Two of these clamp a plastic cattle drinking bowl to a pipe post, so 60,000 are needed a year. One size must hold every post from 33.7 to 60.3 mm in diameter. Measured from the front face of the bowl's back plate, the post's near side lies 16 to 17 mm behind. The legs pass forward through two upright slots, 20 mm deep, 9 mm wide at the front and 9.5 mm at the rear, and 107.6 mm between centres, and each takes a 1.5 mm washer and a 6.8 mm high M8 nut.

Each nut clamps with 800 N, and a head on the bowl's rim pulls with about 565 N on each upper leg. The part stands outdoors in rain and muck.

A round bow fits one post only. This one is a shallow V, with flanks at 30° and an 18 mm radius at the middle, so any post in the range centres itself between the flanks. The legs stand 107 mm apart and bear on the inner sides of the slots, which stop them from closing in as the V pulls.

Between the largest and the smallest post the bow travels forward by about 30 mm. The thread is therefore 50 mm long, and the tips stand 18.5 mm ahead of the plate as drawn, enough for washer and nut on the 60.3 mm post.

The 33.7 mm post sets the radius of the bends between legs and V. Bends of 20 mm would reach 6 mm into the slots from behind and meet their inner rear edges about 1 mm before the V touches the post. The nuts would then have to force each leg outward by 0.4 mm, and part of their 800 N would go into the plate instead of the post. The bends therefore have a radius of 12 mm, which leaves 0.7 mm clear at each edge.

The rod is 7.14 mm, close to the pitch diameter of M8, so the thread is rolled up to size without cutting. It is bent from steel 23MnB4, tempered to class 8.8 and zinc plated. On the smallest post the bow may still take a slight set.

CAD program (FreeCAD, mm):

```python
"""U-bolt. Its legs point along -y, and pass the plate's front face at y = 0."""

from math import cos, radians, sin, tan

import FreeCAD as App
import Part
from FreeCAD import Vector

BOLT_X = 53.5
ROD_D = 25.4 * 9 / 32  # inch wire at the pitch diameter of a rolled M8
ROD_THREAD, ROD_THREAD_L, ROD_EDGE = 8, 50, 0.8
ROD_OUT, ROD_BOW, ROD_BEND = 18.5, 53, 12  # tips and corners, from the plate's front face; the bends clear the slots' rear edges on the smallest post
ROD_VEE, ROD_SEAT = 30, 18  # a V: the slots hold the legs apart, so that its flanks pull on the post like a strap

vee = radians(ROD_VEE)
half_turn = radians(90 - ROD_VEE) / 2
top = ROD_BOW + BOLT_X * tan(vee)  # the V's sharp corner
bend = ROD_BEND * tan(half_turn)  # from a sharp corner to the ends of its arc
seat = ROD_SEAT * tan(vee)
bend_x, bend_y = BOLT_X - bend * cos(vee), ROD_BOW + bend * sin(vee)
seat_x, seat_y = seat * cos(vee), top - seat * sin(vee)

# the middle of each arc
bend_mid_x = BOLT_X - ROD_BEND * (1 - cos(half_turn))
bend_mid_y = ROD_BOW - bend + ROD_BEND * sin(half_turn)
seat_mid_y = top - ROD_SEAT * (1 / cos(vee) - 1)

# the wire starts and ends inside the threaded legs
points = [
    Vector(BOLT_X, 0, 0),
    Vector(BOLT_X, ROD_BOW - bend, 0),
    Vector(bend_x, bend_y, 0),
    Vector(seat_x, seat_y, 0),
    Vector(-seat_x, seat_y, 0),
    Vector(-bend_x, bend_y, 0),
    Vector(-BOLT_X, ROD_BOW - bend, 0),
    Vector(-BOLT_X, 0, 0),
]
path = Part.Wire([
    Part.LineSegment(points[0], points[1]).toShape(),
    Part.Arc(points[1], Vector(bend_mid_x, bend_mid_y, 0), points[2]).toShape(),
    Part.LineSegment(points[2], points[3]).toShape(),
    Part.Arc(points[3], Vector(0, seat_mid_y, 0), points[4]).toShape(),
    Part.LineSegment(points[4], points[5]).toShape(),
    Part.Arc(points[5], Vector(-bend_mid_x, bend_mid_y, 0), points[6]).toShape(),
    Part.LineSegment(points[6], points[7]).toShape(),
])
profile = Part.Wire([Part.makeCircle(ROD_D / 2, points[0], Vector(0, 1, 0))])
rod = path.makePipeShell([profile], True, False)

threads = []
for x in (BOLT_X, -BOLT_X):
    thread = Part.makeCylinder(ROD_THREAD / 2, ROD_THREAD_L, Vector(x, -ROD_OUT, 0), Vector(0, 1, 0))
    tip = [e for e in thread.Edges if e.CenterOfMass.y < -ROD_OUT + 0.01]
    threads.append(thread.makeChamfer(ROD_EDGE, tip))

result = rod.multiFuse(threads).removeSplitter()
Part.show(result)
```
